Joins a servo motor to its cables. Datum: middle of its seat on the motor; x points forward.

- Seat 52 by 66 mm, with four M4 threads on a 40 mm square and a cable slot 44 by 27 mm along x. The box must fit facing any of four ways.
- 2 mm sponge gasket on the seat, to be squeezed to 1.25 mm
- Forward: Pg 21 entry for the power cable's gland, delivered with a blanking plug, head 32 mm; signal connector needing a 20 mm hole, flange 25 mm square, M2.5 screws on a 19.8 mm square
- One side: Pg 11 entry
- Inside: terminal board 18 by 65 mm, two M4 screws 55 mm apart, studs 19 mm above its foot; earth screw M4 with a saddle 9.6 mm wide inside
- Lid: four M4 screws, 56 by 71 mm apart
- Room above the seat: 70 mm
- IP64; 8,000 a year

The 65 mm terminal board sets the length, and the plug's head and the connector's flange fit side by side along it, 3 mm apart. The flange starts 19 mm from the entry's axis, so the gland that replaces the plug must stay under 38 mm over its corners. The box is 67 by 81 mm at the top, 61 by 73 mm at the foot and 40 mm high. The slope lets it leave the die.

Threads want upright walls, so pads stand on the slopes and are milled flat. The wall there is 5 mm thick, three turns of Pg 21 thread.

Four 6.8 mm feet, 1.25 mm high, pass through the gasket round the screws. They stop its squeeze, and they sit on the same square whichever way the box faces. The 20 by 28 mm window lies 13 mm forward and meets the seat's slot in all four positions.

Two bosses carry the terminal board. A 9.1 mm square post takes the earth screw and keeps the saddle from turning. Die casting in A380 forms all this at once; rim, pads, threads, the connector's hole and the four screw holes through the feet are machined.

The model, in build123d:

```python
"""Terminal box. z = 0 is the underside of its floor, 1.25 above the seat; x points forward from the seat's middle.

WINDOW_X and BOX_X are places along the motor's shaft; only their difference, 13, counts here.
"""

import math
from build123d import *

STOCK = 0.5  # machining stock on the castings
GASKET_ROOM = 1.25
M4_CLEAR, M4_LEAD = 4.5, 3.2  # a cored lead stays under the 3.3 tap drill
M4_TAP = 10.5
M4_DRILL = 12.5
WINDOW_X, WINDOW_LENGTH, WINDOW_WIDTH, WINDOW_R = -195, 20, 28, 8  # the leads' way through the box's floor
BOX_X = -208
BOX_FOOT, BOX_TOP, BOX_H, BOX_R = (61, 73), (67, 81), 40, 4
ROOM_FLOOR, ROOM_TOP, BOX_FLOOR = (55, 68), (59, 74), 3
BOX_SCREWS = 40  # on a square, so that the box can be turned
LID_SCREWS = (56, 71)
LID_BOSS = 4.8
BOX_FEET = 6.8  # they bear on the seat through the gasket
ENTRY_Z, FRONT_PAD, SIDE_PAD, REAR_PAD = 21.5, 63, 27, 24
POWER_Y, SIGNAL_Y = -13.5, 18
PG21 = (28.3, 1.588, 32, 3.7, 8)  # DIN 40430: thread, pitch; the plug's head, its height, thread length
PG11 = (18.6, 1.411, 22, 3, 7)  # on the far wall
SOCKET_HOLE = 20
SOCKET_SCREWS = 19.8
TERMINAL_X = -12
TERMINAL_Z = 13
TERMINAL_SCREWS = 55
BOSS_TAP, BOSS_DRILL = 9, 10.2
BOX_BOSSES = [(TERMINAL_X, -TERMINAL_SCREWS / 2), (TERMINAL_X, TERMINAL_SCREWS / 2)]
EARTH_AT, EARTH_SEAT, EARTH_SEAT_Z = (7, -26), 9.1, 15  # a square post, which keys the saddle


def slope(degrees):
    return math.tan(math.radians(degrees))


def polar(radius, degrees):
    return radius * math.cos(math.radians(degrees)), radius * math.sin(math.radians(degrees))


def rounded(corners):
    """For each corner of a closed outline, the points that it becomes: itself, or start, middle and end of its radius."""
    points = [Vector(*corner[:2]) for corner in corners]
    for k, corner in enumerate(corners):
        here = points[k]
        if len(corner) == 2:
            yield [here]
            continue
        back, ahead = (points[k - 1] - here).normalized(), (points[(k + 1) % len(points)] - here).normalized()
        radius, half = corner[2], math.radians(back.get_angle(ahead)) / 2
        leg = radius / math.tan(half)
        yield [here + back * leg, here + (back + ahead).normalized() * (radius / math.sin(half) - radius), here + ahead * leg]


def profile(*corners, plane=Plane.XZ):
    """A closed outline; a third number in a corner is its radius."""
    bends = list(rounded(corners))
    with BuildSketch(plane) as outline:
        with BuildLine():
            for bend, following in zip(bends, bends[1:] + bends[:1]):
                if len(bend) == 3:
                    ThreePointArc(*bend)
                Line(bend[-1], following[0])
        make_face()
    return outline.sketch


def around(corners, count, start=0):
    """These corners, repeated round the axis."""
    turns = [polar(1, start + 360 / count * k) for k in range(count)]
    return [(u * c - v * s, u * s + v * c, *radius) for c, s in turns for u, v, *radius in corners]


def tapped(d, pitch, depth, drill_depth):
    """What a blind tapped hole takes away, down from z = 0."""
    core = (d - pitch) / 2
    with BuildPart() as hole:
        revolve(profile((0, 0), (d / 2, 0), (d / 2, -depth), (core, -depth), (core, -drill_depth), (0, -drill_depth - core * slope(31))), Axis.Z)
    return hole.part


def level(z):
    return Plane.XY.offset(z)


FRONT_WALL = Plane((BOX_TOP[0] / 2, 0, ENTRY_Z), x_dir=(0, 1, 0), z_dir=(1, 0, 0))
FAR_WALL = Plane((0, BOX_TOP[1] / 2, ENTRY_Z), x_dir=(-1, 0, 0), z_dir=(0, 1, 0))


def box_room(size, boss):
    """Corners of the box's inside at one height: a rectangle less a boss round each lid screw."""
    x, y = LID_SCREWS[0] / 2 - boss, LID_SCREWS[1] / 2 - boss
    quarter = [(size[0] / 2, y, 1.5), (x, y, boss / 2), (x, size[1] / 2, 1.5)]
    return around(quarter + [(-u, v, r) for u, v, r in reversed(quarter)], 2)


def box_mouth(outward=0):
    """Corners of the box's mouth, moved outward."""
    return box_room([side + 2 * outward for side in ROOM_TOP], LID_BOSS - outward)


def terminal_box_casting():
    rim = BOX_H + STOCK
    with BuildPart() as box:
        with BuildSketch():
            RectangleRounded(*BOX_FOOT, BOX_R)
        with BuildSketch(level(rim)):
            RectangleRounded(*BOX_TOP, BOX_R)
        loft()
        # upright pads on the sloping walls: two are milled for the entries, the rear one is spare
        for turn, width, out in ((0, FRONT_PAD, BOX_TOP[0] / 2 + 0.8), (90, SIDE_PAD, BOX_TOP[1] / 2 + 0.8), (180, REAR_PAD, BOX_TOP[0] / 2 - 0.2)):
            with BuildSketch(level(rim).rotated((0, 0, turn))):
                with Locations((out - 5, 0)):
                    Rectangle(10, width)
            extrude(amount=-rim, taper=0.75)
        loft([profile(*box_room(ROOM_FLOOR, LID_BOSS + 1.4), plane=level(BOX_FLOOR)), profile(*box_mouth(), plane=level(rim))], mode=Mode.SUBTRACT)
        fillet(box.edges().filter_by_position(Axis.Z, BOX_FLOOR - 0.01, BOX_FLOOR + 0.01), 1)
        # bosses for the terminal board and the earth screw, and the leads' window
        with BuildSketch(level(BOX_FLOOR)):
            with Locations(*BOX_BOSSES):
                Circle(4.5)
        extrude(amount=TERMINAL_Z - BOX_FLOOR, taper=3)
        with BuildSketch(level(EARTH_SEAT_Z)):
            with Locations(EARTH_AT):
                RectangleRounded(EARTH_SEAT, EARTH_SEAT, 0.8)
        extrude(amount=BOX_FLOOR - EARTH_SEAT_Z, taper=-3)
        with BuildSketch(level(BOX_FLOOR)):
            with Locations((WINDOW_X - BOX_X, 0)):
                RectangleRounded(WINDOW_LENGTH + 1, WINDOW_WIDTH + 1, WINDOW_R + 0.5)
        extrude(amount=-BOX_FLOOR, taper=10, mode=Mode.SUBTRACT)
        with BuildSketch():
            with GridLocations(BOX_SCREWS, BOX_SCREWS, 2, 2):
                Circle(BOX_FEET / 2)
        extrude(amount=-GASKET_ROOM, taper=8)
        # cored leads for the holes of the lid screws and the earth screw
        with BuildSketch(level(rim)):
            with GridLocations(*LID_SCREWS, 2, 2):
                Circle(M4_LEAD / 2)
        with BuildSketch(level(EARTH_SEAT_Z)):
            with Locations(EARTH_AT):
                Circle(M4_LEAD / 2)
        extrude(amount=-M4_TAP, taper=2, mode=Mode.SUBTRACT)
    return box.part


with BuildPart() as box:
    add(terminal_box_casting())
    split(bisect_by=level(BOX_H), keep=Keep.BOTTOM)
    split(bisect_by=FRONT_WALL, keep=Keep.BOTTOM)
    split(bisect_by=FAR_WALL, keep=Keep.BOTTOM)
    with Locations(FRONT_WALL):
        with Locations((POWER_Y, 0)):
            Hole(PG21[0] / 2, 8)
        with Locations((SIGNAL_Y, 0)):
            Hole(SOCKET_HOLE / 2, 8)
            with GridLocations(SOCKET_SCREWS, SOCKET_SCREWS, 2, 2):
                Hole(1.25, 8)
    with Locations(FAR_WALL):
        Hole(PG11[0] / 2, 8)
    with Locations((0, 0, BOX_H)), GridLocations(*LID_SCREWS, 2, 2):
        add(tapped(4, 0.7, M4_TAP, M4_DRILL), mode=Mode.SUBTRACT)
    with Locations((*EARTH_AT, EARTH_SEAT_Z)):
        add(tapped(4, 0.7, M4_TAP, M4_DRILL), mode=Mode.SUBTRACT)
    with Locations((0, 0, TERMINAL_Z)), Locations(*BOX_BOSSES):
        add(tapped(4, 0.7, BOSS_TAP, BOSS_DRILL), mode=Mode.SUBTRACT)
    with GridLocations(BOX_SCREWS, BOX_SCREWS, 2, 2):
        Hole(M4_CLEAR / 2, BOX_FLOOR + 1)

result = box.part
```
